Motor leads and outside cables meet in this box on a motor's side. Datum: seat on the motor z = 0, gland face x = 0, centreline y = 0 (mm).

- Motor: a flat seat, x = 14.5 to 100 and y within ±38.5, open from x = 23.5 to 95 and y within ±33 except round the screws and the post; four M4 screws at (24, ±29) and (88, ±29); an earth post, 8 across its corners, rises at (25, -4). Seven power, brake and sensor leads and one feedback lead come up at about x = 77.
- Glands M20 x 1.5 at y = -23 and M16 x 1.5 at y = 12, both at z = 14.5, thread 6 long.
- Terminal strips, M3 screws at x = 36.5, y = -31.0, -14.6, 1.5, 7.9, 24 and 31.
- A lid with four M4 x 14 screws, reaching 8.5 below the rim. It brings its own O-ring, in a groove whose middle runs over the rim 2 mm outside its inner edge.
- An M5 test port in the side, with a guard on two M3 screws 18 apart.
- IP65; metal contact to motor and lid for earthing.
- Room: x up to 113, y within ±55, z up to 35.
- 3,000 a year.

Sealing and earthing ask for opposite things at the same joint: rubber and bare metal. The underside therefore has a groove for an O-ring, 1.15 mm deep, and the milled metal on both sides of it touches the motor.

At 3,000 a year A380 is die-cast, 100 x 90 x 28 mm, with walls from 4.5 mm up, except round the posts' cores, and a 4 mm floor. Seat, rim, gland face and port side are milled. The gland wall is at least 6 mm thick, so it holds the glands' whole thread.

The lid's screws sit in corner posts outside the seals. Solid posts would cast porous, so each is cored from below and keeps 8 mm of thread. The metal is thin here: 1.8 mm between core and outside at the foot of three posts, and 1.3 mm between core and test port. That 1.3 mm also keeps water out, so a pressure test through the port must show it tight. Between port and room 1 mm is left, running out to nothing at the post's rounded corner; this does no harm, as the port opens into the room. The two front posts are 15 mm long, so the guard's screws end blind in one of them and don't open a leak; the test port passes through the same post.

A window 18 x 62 mm lets the motor's leads up behind the strips. A 10 mm hole clears the earth post, which stands on the motor itself.

The model, in FreeCAD:

```python
"""Terminal box."""

import math

import FreeCAD as App
import Part
from FreeCAD import Vector

STOCK, DRAFT = 0.8, 2  # of a die casting: on seat and rim (the two milled sides have 0.4 to 0.9), and on its inner walls
PITCH = {3: 0.5, 4: 0.7, 5: 0.8, 6: 1, 8: 1.25}
TAP_DRILL = {3: 2.5, 4: 3.3, 5: 4.2, 6: 5, 8: 6.8}
CLEARANCE = {3: 3.4, 4: 4.5, 5: 5.5, 6: 6.6}
DRILL_POINT = 140
GROOVE_W, GROOVE_DEPTH = 2, 1.15
FOOT_Y, FOOT_AT = 29, (226, 290)  # the four screws into the motor; FOOT_AT, and BOX_AT of the gland face, are measured along the motor from its mounting face
BOX_AT = 202
BOX_L = 100
BOX_W = 90
BOX_H = 28
BOX_CORNER = 1
BOX_WALL = 4.5
BOX_FRONT_WALL = 6
BOX_FLOOR = 4
BOX_DRAFT = 1  # of the two walls that stay as cast
BOX_POST, BOX_POST_W, BOX_POST_CORNER = 5.5, 12, 5  # the lid's screws from the edges, and the post round each
FRONT_POST_L = 15  # so long that the port plate's screws end blind in it
POST_THREAD_L, POST_POCKET_D = 8, 5  # under its thread each post is cored out from below
BOX_WINDOW, WINDOW_CORNER = (66, 84, 62), 6  # from, to, width
BOX_GASKET, BOX_GASKET_CORNER = (17.5, 97, 70), 8  # the middle of its groove: from, to, width
POWER_GLAND = (20, 22, 21, 12, -23)  # thread, across flats, height, cable, y
SIGNAL_GLAND = (16, 20, 18, 10, 12)
GLAND_Z = 14.5
PORT_X = 12
PORT_SCREWS = 18
PORT_TAP = 6
STRIP_X = 40
STRIP_FOOT_L = 7
STRIP_SCREW_IN = 7
POWER_STRIP = (3, 1, 10.16, 6, -22.8)  # poles in a row, rows, pitch, contact, y
SIGNAL_STRIP = (4, 1, 5.08, 3, 4.7)
FEEDBACK_STRIP = (6, 2, 3.5, 2, 27.5)
EARTH_SCREW = (25, -4)
INNER_POST_HOLE = 10


def lean(depth, degrees):
    return depth * math.tan(math.radians(degrees))


BOX_FEET = [(at - BOX_AT, side * FOOT_Y) for at in FOOT_AT for side in (-1, 1)]
BOX_POSTS = [(x, side * (BOX_W / 2 - BOX_POST)) for x in (BOX_POST, BOX_L - BOX_POST) for side in (-1, 1)]
STRIPS = {"Power": POWER_STRIP, "Signal": SIGNAL_STRIP, "Feedback": FEEDBACK_STRIP}


def strip_screws(strip):
    """The two screws in the foot of a terminal strip, in the box."""
    poles, _, pitch, _, y = strip
    return [(STRIP_X - STRIP_FOOT_L / 2, y + side * (poles * pitch / 2 - STRIP_SCREW_IN)) for side in (-1, 1)]


STRIP_SCREWS = [place for strip in STRIPS.values() for place in strip_screws(strip)]


def rounded_wire(z, corners):
    """A closed outline with square corners (x, y, radius), all of them rounded."""
    arcs = []
    for i, (x, y, radius) in enumerate(corners):
        corner = Vector(x, y, z)
        before = Vector(corners[i - 1][0], corners[i - 1][1], z) - corner
        after = Vector(corners[(i + 1) % len(corners)][0], corners[(i + 1) % len(corners)][1], z) - corner
        before.normalize()
        after.normalize()
        middle = corner + (before + after) * (radius * (1 - math.sqrt(0.5)))
        arcs.append((corner + before * radius, middle, corner + after * radius))
    edges = []
    for i, (start, middle, end) in enumerate(arcs):
        edges.append(Part.LineSegment(arcs[i - 1][2], start).toShape())
        edges.append(Part.Arc(start, middle, end).toShape())
    return Part.Wire(edges)


def drill_depth(thread, depth):
    return depth + 1.6 * PITCH[thread]


def tapped_hole(thread, depth, place, direction):
    """A blind tapped hole, with the tap drill's run-on and point."""
    core, floor = TAP_DRILL[thread] / 2, drill_depth(thread, depth)
    hole = Part.makeCylinder(thread / 2, depth, place, direction)
    drill = Part.makeCylinder(core, floor, place, direction)
    point = Part.makeCone(core, 0, lean(core, 90 - DRILL_POINT / 2), place + direction * floor, direction)
    return hole.multiFuse([drill, point]).removeSplitter()


def box_rectangle(z, sizes, corner, more=0.0):
    """Between two stations on the box's x, and so wide."""
    x1, x2, y, radius = sizes[0] - more, sizes[1] + more, sizes[2] / 2 + more, corner + more
    return rounded_wire(z, [(x1, -y, radius), (x2, -y, radius), (x2, y, radius), (x1, y, radius)])


def box_room(z, more=0.0):
    """The room inside box and lid, between the four corner posts."""
    front, rear, half = BOX_FRONT_WALL - more, BOX_L - BOX_WALL + more, BOX_W / 2 - BOX_WALL + more
    front_post, rear_post = FRONT_POST_L - more, BOX_L - BOX_POST_W + more
    post_y = BOX_W / 2 - BOX_POST_W + more
    inner, post = 2 + more, BOX_POST_CORNER - more
    return rounded_wire(z, [
        (front, -post_y, inner), (front_post, -post_y, post), (front_post, -half, inner),
        (rear_post, -half, inner), (rear_post, -post_y, post), (rear, -post_y, inner),
        (rear, post_y, inner), (rear_post, post_y, post), (rear_post, half, inner),
        (front_post, half, inner), (front_post, post_y, post), (front, post_y, inner),
    ])


def box_outline(z, front, side, more=0.0):
    """With so much stock on the front face and on the side of the test port."""
    x1, x2 = -front - more, BOX_L + more
    y1, y2 = -BOX_W / 2 - side - more, BOX_W / 2 + more
    radius = BOX_CORNER + more
    return rounded_wire(z, [(x1, y1, radius), (x2, y1, radius), (x2, y2, radius), (x1, y2, radius)])


def box_gasket_line(more=0.0):
    return box_rectangle(0, BOX_GASKET, BOX_GASKET_CORNER, more)


def gasket_groove(line):
    """In a face on z = 0; the metal on both sides of it meets its mate and carries the earth across."""
    up = Vector(0, 0, GROOVE_DEPTH)
    outer = Part.Face(line(GROOVE_W / 2)).extrude(up)
    inner = Part.Face(line(-GROOVE_W / 2)).extrude(up)
    return outer.cut(inner)


def box_core():
    """The room, and the window for the leads in its floor."""
    top = BOX_H + STOCK
    core = Part.makeLoft([box_room(top), box_room(BOX_FLOOR, -lean(top - BOX_FLOOR, DRAFT))], True, True)
    core = core.makeFillet(0.8, [e for e in core.Edges if e.CenterOfMass.z < BOX_FLOOR + 0.01])
    window = Part.makeLoft([
        box_rectangle(BOX_FLOOR, BOX_WINDOW, WINDOW_CORNER, 0.4),
        box_rectangle(-STOCK, BOX_WINDOW, WINDOW_CORNER, 0.4 - lean(BOX_FLOOR + STOCK, 5)),
    ], True, True)
    return core.fuse(window)


def terminal_box_blank():
    top, stock, pocket = BOX_H + STOCK, STOCK / 2 + lean(BOX_H, BOX_DRAFT), BOX_H - POST_THREAD_L + STOCK
    blank = Part.makeLoft([
        box_outline(top, stock, stock),
        box_outline(-STOCK, stock, stock, -lean(top + STOCK, BOX_DRAFT)),
    ], True, True)
    blank = blank.cut(box_core())
    for x, y in BOX_POSTS:
        blank = blank.cut(Part.makeCone(POST_POCKET_D / 2 + lean(pocket, DRAFT), POST_POCKET_D / 2, pocket, Vector(x, y, -STOCK)))
    return blank


PORT = Vector(PORT_X, -BOX_W / 2, BOX_H / 2)
INTO_FRONT, INTO_SIDE = Vector(1, 0, 0), Vector(0, 1, 0)

# underside, rim, front face and the side of the port are milled
box = terminal_box_blank().common(Part.makeBox(2 * BOX_L, 2 * BOX_W, BOX_H, Vector(0, -BOX_W / 2, 0)))
box = box.cut(gasket_groove(box_gasket_line))

holes = [Part.makeCylinder(4 / 2, BOX_H, Vector(x, y, 0)) for x, y in BOX_POSTS]
for d, places in ((CLEARANCE[4], BOX_FEET), (INNER_POST_HOLE, [EARTH_SCREW]), (3, STRIP_SCREWS)):
    holes += [Part.makeCylinder(d / 2, BOX_FLOOR, Vector(x, y, 0)) for x, y in places]
for gland in (POWER_GLAND, SIGNAL_GLAND):
    holes.append(Part.makeCylinder(gland[0] / 2, BOX_FRONT_WALL + 4, Vector(0, gland[4], GLAND_Z), INTO_FRONT))
holes.append(Part.makeCylinder(5 / 2, BOX_POST_W + 2, PORT, INTO_SIDE))
for side in (-1, 1):
    holes.append(tapped_hole(3, PORT_TAP, PORT + Vector(0, 0, side * PORT_SCREWS / 2), INTO_SIDE))
for hole in holes:
    box = box.cut(hole)

result = box
Part.show(result)
```
